A lifter hangs on a 130 mm pin that passes through two thick lugs. Where the pin comes out of the far lug, its end stands 45 mm proud. A collar should shield about half of that and thicken the eye's rim.

- Datum: the eye's centre, on the lug's outer face.
- The face has a round recess, 165 in diameter and 5 deep, concentric with the eye.
- The lug's rounded head has a radius of 145. A stiffening rib ends 120 below the datum.
- The collar is welded on first. Both eyes are then bored to 130 in one cut, from the collar's side and through it.
- The pin must bear only in the lugs.
- 25 a year, painted.

The boring bar must pass through the collar without cutting it, so its bore is 131. This also keeps it off the pin, which bears in the 130 eye.

The collar is a ring turned from a slice of S355 hollow bar, which saves drilling out the middle and welds readily to the lug. A pilot of 164.9, 4 long, drops into the 165 recess and centres the ring while it is welded. It stops 1 mm short of the recess's floor, so the ring sits on its broad face.

The outside is 215. That leaves 12.5 mm above the rib, and room on the lug's face for a weld all round. At 22 thick it covers about half of the pin's end. Both edges of the outer face are bevelled by 3 mm, so passing slings meet no sharp corner.

CAD program (CadQuery, mm):

```python
"""Lug boss."""

import cadquery as cq

PIN_BORE = 130
PILOT_D = 165
PILOT_L = 4
PILOT_FIT = 0.1
BOSS_D, BOSS_T, BOSS_BORE, BOSS_BEVEL = 215, 22, PIN_BORE + 1, 3


def turned(*profile):
    """A round piece from half its section, as (radius, z)."""
    return cq.Workplane("XZ").polyline(profile).close().revolve(360, (0, 0), (0, 1))


bore, rim, pilot = BOSS_BORE / 2, BOSS_D / 2, (PILOT_D - PILOT_FIT) / 2
result = turned(
    (bore, -PILOT_L),
    (pilot - 1, -PILOT_L),
    (pilot, 1 - PILOT_L),
    (pilot, 0),
    (rim, 0),
    (rim, BOSS_T - BOSS_BEVEL),
    (rim - BOSS_BEVEL, BOSS_T),
    (bore + BOSS_BEVEL, BOSS_T),
    (bore, BOSS_T - BOSS_BEVEL),
)
```
